This gear brings a lift's motor power to the large gear that turns its four screws.

- Mating gear: module 3, 20° straight teeth, 111 teeth, 25 mm wide, unhardened steel. Centre distance 238.5 mm.
- Shaft: 25 mm diameter and 25 mm long beyond a 32 mm shoulder, with a parallel key 8 x 7 x 22 mm sunk 4 mm. A 40 mm washer and an M8 screw in the shaft's end hold the gear on.
- Torque 77 N m running, 144 N m at peak, both ways, at 94 rpm.
- Teeth must stay level with the mating gear's.
- Grease only at service; indoor.
- 50 a year.

The centre distance fixes the tooth count: 2 x 238.5 / 3 - 111 = 48. The pitch circle is 144 mm and the tip 150.

The teeth are lightly loaded. At peak, 144 N m gives 2,000 N on a tooth, and over 25 mm of width with a form factor of 2.4 that is about 64 MPa. The keyway is the tighter place. The key stands 3 mm into the bore over 14 mm of straight flank, so 77 N m presses on it with 147 MPa and the peak with 274. Plain mild steel would wear loose under reversing load. 16MnCr5, hobbed and case-hardened, takes it, and gives hard teeth to run against the soft gear.

The body is a plain disc 25 mm wide, as long as the shaft's end. Shoulder and washer shut it in directly, so it needs no hub. The keyway runs right through for broaching.

CAD program (build123d, mm):

```python
"""Lift pinion. Its axis is z, and z = 0 is the floor that the vehicle stands on: the gear lies from 133 to 158."""

import math
from collections import namedtuple
from build123d import *

def polar(radius, angle, centre=(0, 0)):
    return centre[0] + radius * math.cos(math.radians(angle)), centre[1] + radius * math.sin(math.radians(angle))


Key = namedtuple("Key", "width height length depth")  # DIN 6885 A; depth in the shaft
LIFT_KEY = Key(8, 7, 25, 4)  # the key on this shaft is 22 long; the keyway runs through, so the length isn't used here
LEAD_IN = 0.5
MIDDLE = [(0, 0)]
LIFT_MODULE = 3
LIFT_TEETH = 48
JOURNAL_D = 25
GEAR_Z = (133, 158)


def spot(axis, u, v, w):
    return Vector({"X": (w, u, v), "Y": (u, w, v), "Z": (u, v, w)}[axis])


def station(axis, w):
    return {"X": Plane.YZ.offset(w), "Y": Plane.XZ.offset(-w), "Z": Plane.XY.offset(w)}[axis]


def block(width, depth, w0, w1, at=MIDDLE, axis="Z", r=0, mode=Mode.ADD):
    with BuildSketch(station(axis, w0)) as outline:
        with Locations(*at):
            RectangleRounded(width, depth, r) if r else Rectangle(width, depth)
    extrude(outline.sketch, w1 - w0, dir=spot(axis, 0, 0, 1), mode=mode)


def window(width, depth, w0, w1, at=MIDDLE, axis="Z", r=0):
    block(width, depth, w0, w1, at, axis, r, Mode.SUBTRACT)


def spun(profile, at=(0, 0), axis="Z", mode=Mode.ADD, blend=0):
    """A profile of (radius, w) revolved; blend rounds its gentle corners."""
    along = spot(axis, 0, 0, 1)
    across = spot(axis, 0, 1, 0) if axis == "X" else spot(axis, 1, 0, 0)
    with BuildSketch(Plane(spot(axis, *at, 0), across, across.cross(along))) as half:
        Polygon(*profile, align=None)
        for a, b, c in zip(profile, profile[1:], profile[2:]) if blend else ():
            before, after = Vector(b) - Vector(a), Vector(c) - Vector(b)
            turn = before.get_angle(after)
            if 0.5 < turn < 75 and a[0] and c[0]:
                radius = min(blend, 0.4 * min(before.length, after.length)) / math.tan(math.radians(turn / 2))
                fillet(half.vertices().sort_by_distance((*b, 0))[0], radius)
    revolve(half.sketch.faces(), Axis(spot(axis, *at, 0), along), mode=mode)


def stepped(start, *steps):
    """The line of a stepped shaft or bore: each step is (diameter, where it ends)."""
    ends = [start, *(end for _, end in steps)]
    return [(d / 2, w) for (d, end), begin in zip(steps, ends) for w in (begin, end)]


def turned(outside, inside=None, lead_in=LEAD_IN):
    """A turned body along Z, with a chamfer on each square outer corner."""
    line = outside + (inside or [(0, outside[0][1]), (0, outside[-1][1])])[::-1]
    profile = []
    for a, b, c in zip(line[-1:] + line, line, line[1:] + line[:1]):
        before, after = Vector(b) - Vector(a), Vector(c) - Vector(b)
        if b[0] and before.normalized().cross(after.normalized()).Z > 0.99 and min(before.length, after.length) > 2.5 * lead_in:
            profile += [tuple(Vector(b) - before.normalized() * lead_in)[:2], tuple(Vector(b) + after.normalized() * lead_in)[:2]]
        else:
            profile.append(b)
    spun(profile)


def keyway_top(d, key):
    return d / 2 - key.depth + key.height + 0.3


def keyway(d, key, z0, z1):
    window(keyway_top(d, key), key.width, z0, z1, [(keyway_top(d, key) / 2, 0)])


def flank(module, teeth):
    """(radius, half angle of the tooth in degrees) from root to tip: 20 degree involute, backlash 0.05 module."""
    pitch = module * teeth / 2
    base, root = pitch * math.cos(math.radians(20)), pitch - 1.25 * module
    involute = lambda r: math.tan(math.acos(base / r)) - math.acos(base / r)
    half = lambda r: math.degrees((math.pi / 2 - 0.05) / teeth + involute(pitch) - involute(max(r, base)))
    low = max(root, base)
    radii = [root] * (root < base) + [low, pitch, pitch + module]
    return [(r, half(r)) for r in radii]


def cut_teeth(module, teeth, z0, z1):
    """Cuts the gaps of a spur gear; a tooth stands on +x."""
    side, step, edges = flank(module, teeth), 360 / teeth, []
    for middle in (step * k for k in range(teeth)):
        rising, falling = [polar(r, middle - a) for r, a in side], [polar(r, middle + a) for r, a in side]
        crest, following = polar(side[-1][0] + 1, middle), polar(side[0][0], middle + step - side[0][1])
        for points in (rising, falling):
            edges += [Edge.make_three_point_arc(*points[-3:])] + [Edge.make_line(*points[:2])] * (len(points) > 3)
        edges += [Edge.make_line(rising[-1], crest), Edge.make_line(crest, falling[-1]), Edge.make_line(falling[0], following)]
    gaps = Face(Wire.make_circle(side[-1][0] + 2), [Wire(edges)])
    extrude(Pos(0, 0, z0) * gaps, z1 - z0, dir=(0, 0, 1), mode=Mode.SUBTRACT, clean=False)


def tip_d(module, teeth):
    return module * (teeth + 2)


module = LIFT_MODULE
teeth = LIFT_TEETH
face = GEAR_Z
bore = JOURNAL_D
key = LIFT_KEY
hub = None

hub_d, low, high = hub or (0, *face)
steps = [(hub_d, face[0])] * (low < face[0]) + [(tip_d(module, teeth), face[1])] + [(hub_d, high)] * (high > face[1])
with BuildPart() as gear:
    turned(stepped(low, *steps), stepped(low, (bore, high)))
    cut_teeth(module, teeth, *face)
    keyway(bore, key, low, high)

result = gear.part
```
